A glider's wing slides forward onto hook pins in a rail on the hull. This sprung button must then stop it from sliding back. Datum: the rail's outer face at the pocket's centre; aft is positive along the hull.

- Pocket: 22.6 x 10.6 mm with 3.3 mm corners, 15.5 mm deep, long side along the hull.
- Wing: 4 mm thick. Its square heel ends 11.3 mm forward of the centre and rises 4 mm from the face.
- Spring: 6 mm across, standing on the pocket's floor 4 mm forward of the centre; 15 mm long with the button out, and 11.2 mm when it is pressed flush.
- A 4 mm pin crosses the pocket 5 mm aft of the centre and 6 mm below the face, and must keep the button in.
- Worked by a thumb in cold, wet conditions; sea water and sand.
- 200 a year, two per vehicle.

The button has to bar a 4 mm heel and still go flush, so height and travel are the same figure. It stands 3.8 mm out and sinks 3.8 mm until it meets the pocket's floor.

The body is 22 x 10 mm with 3 mm corners, 0.3 mm smaller than the pocket on every side so that sand does not jam it. It is 15.5 mm tall. The outer edges are rounded by 1 mm for the thumb and for the wing sliding over, which leaves a square face to meet the heel.

From below, a 6.5 mm hole 11.2 mm deep takes the spring. Beside it a cross slot 4.6 mm wide runs over the pin, and its inner end stops the button at full height.

A blind hole, a cross slot and 200 a year suit sintered PA12: no mould, no rust, and little friction when wet.

CAD program (CadQuery, mm):

```python
"""Wing latch, drawn standing out. x runs aft and y outward, from a point on the hull's axis; the rail's outer face at the pocket's centre is at (112.8, 128, 0)."""

import cadquery as cq

WING_ROOT = 128
WING_ROOT_X = (-58, 101.5)
HOOK_Y = 122
LATCH_L, LATCH_W, LATCH_R, LATCH_PLAY, LATCH_OUT = 22, 10, 3, 0.3, 3.8  # it stands out of the rail by as much as it travels
X_LATCH = WING_ROOT_X[1] + LATCH_PLAY + LATCH_L / 2
LATCH_FLOOR, X_LATCH_PIN, X_LATCH_SPRING = 112.5, X_LATCH + 5, X_LATCH - 4
LATCH_SPRING_D = 6
LATCH_FITTED = 15

# A sprung button behind the wing's heel. Pressed flush with the rail, it lets the wing slide aft over it and off its pins; a third pin keeps it in
foot = LATCH_FLOOR + LATCH_OUT
latch = (
    cq.Workplane("XZ", origin=(X_LATCH, foot, 0))
    .rect(LATCH_L, LATCH_W)
    .extrude(-(WING_ROOT - LATCH_FLOOR))
    .edges("|Y")
    .fillet(LATCH_R)
    .faces(">Y")
    .edges()
    .fillet(1)
)
latch = latch.cut(
    cq.Workplane("XZ", origin=(X_LATCH_SPRING, foot, 0))
    .circle((LATCH_SPRING_D + 0.5) / 2)
    .extrude(-(LATCH_FITTED - LATCH_OUT))
)
latch = latch.cut(
    cq.Workplane("XY", origin=(X_LATCH_PIN, HOOK_Y + LATCH_OUT / 2 + LATCH_PLAY, 0))
    .slot2D(LATCH_OUT + 4 + 2 * LATCH_PLAY, 4 + 2 * LATCH_PLAY, 90)
    .extrude(LATCH_W, both=True)
)

result = latch
```
